A drone's mapping computer needs a base that comes off its deck as a unit, so that the boards under the deck can be reached.

Origin is the deck's centre, y rearward. The deck has a 100 × 114 mm hatch about the origin, through which cooling air rises. M3 nuts sit in it at (±58, −26), (±58, 34), (±55, −55) and (0, 69). 2 mm spacers stand on them. A housing covers the part and stands on it, with walls at x = ±62, y = −63 and y = 69. Four of its own screws use the first four nuts. A notch in its rear wall, 7 mm wide and 3.5 mm high, clears the screw head at (0, 69).

The computer's holes are 86 × 58 mm apart, centred at (0, 12), for M2.5. Its live underside needs air. Leads with an RJ45 plug, 11.7 × 8 mm, rise at about (−24, −46). At 3 g, computer, housing and lidar press with about 20 N. Sixty a year.

A live board above it asks for an insulator, and the load is only 20 N, so 2 mm phenolic laminate is enough. At 60 a year it is routed from sheet without any tool of its own.

The plate is 128 × 136 mm, which puts 2 mm outside the housing's walls all round for them to stand on. Seven 3.2 mm holes match the deck's nuts. Three of them hold the plate while the housing is off. The rear one would lie only 2 mm from the edge, so a round ear of 6 mm radius surrounds it.

Under the computer a window of 72 × 64 mm lets the hatch's air reach the board, and leaves its four screw holes in solid material on both sides. The leads rise through a 20 mm hole. With a 1.5 mm grommet lip all round, 17 mm is left, and the plug's diagonal is 14.2 mm.

The part in CadQuery (millimetres):

```python
"""Computer plate. z = 0 is its underside, 2 mm above the deck."""

import cadquery as cq

THIN = 2
M25_HOLE = 2.7
M3_HOLE = 3.2
WINDOW_R = 3
HOUSING_X, HOUSING_FRONT, HOUSING_REAR, HOUSING_R = 62, -63, 69, 5
GROOVES = [(x, y) for x in (-58, 58) for y in (-26, 34)]
COMPUTER_HOLES = (86, 58)
COMPUTER_Y = 12
RISER, RISER_D = (-24, -46), 20  # its grommet passes an RJ45 plug
KEY_SCREW = (0, HOUSING_REAR)
PLATE_SCREWS = [(-55, -55), (55, -55), KEY_SCREW]  # hold the computer plate while the housing is off
DECK_NUTS = GROOVES + PLATE_SCREWS

key_tab = cq.Workplane("XY").center(*KEY_SCREW).circle(6).extrude(THIN)

window = (
    cq.Workplane("XY")
    .center(0, COMPUTER_Y)
    .rect(COMPUTER_HOLES[0] - 14, COMPUTER_HOLES[1] + 6)
    .extrude(THIN)
    .edges("|Z")
    .fillet(6)
)

plate = (
    cq.Workplane("XY")
    .center(0, (HOUSING_FRONT + HOUSING_REAR) / 2)
    .rect(2 * HOUSING_X + 4, HOUSING_REAR - HOUSING_FRONT + 4)
    .extrude(THIN)
    .edges("|Z")
    .fillet(HOUSING_R + 1)
    .union(key_tab)
)

# the two inner corners where the key screw's tab meets the rear edge
plate = (
    plate.edges("|Z")
    .edges(cq.selectors.BoxSelector((-10, HOUSING_REAR + 1, -1), (10, HOUSING_REAR + 3, THIN + 1)))
    .fillet(WINDOW_R)
)

plate = (
    plate.cut(window)
    .faces(">Z")
    .workplane(origin=(0, 0, THIN))
    .pushPoints(DECK_NUTS)
    .hole(M3_HOLE)
    .pushPoints([RISER])
    .hole(RISER_D)
    .center(0, COMPUTER_Y)
    .rarray(*COMPUTER_HOLES, 2, 2)
    .hole(M25_HOLE)
)

result = plate
```
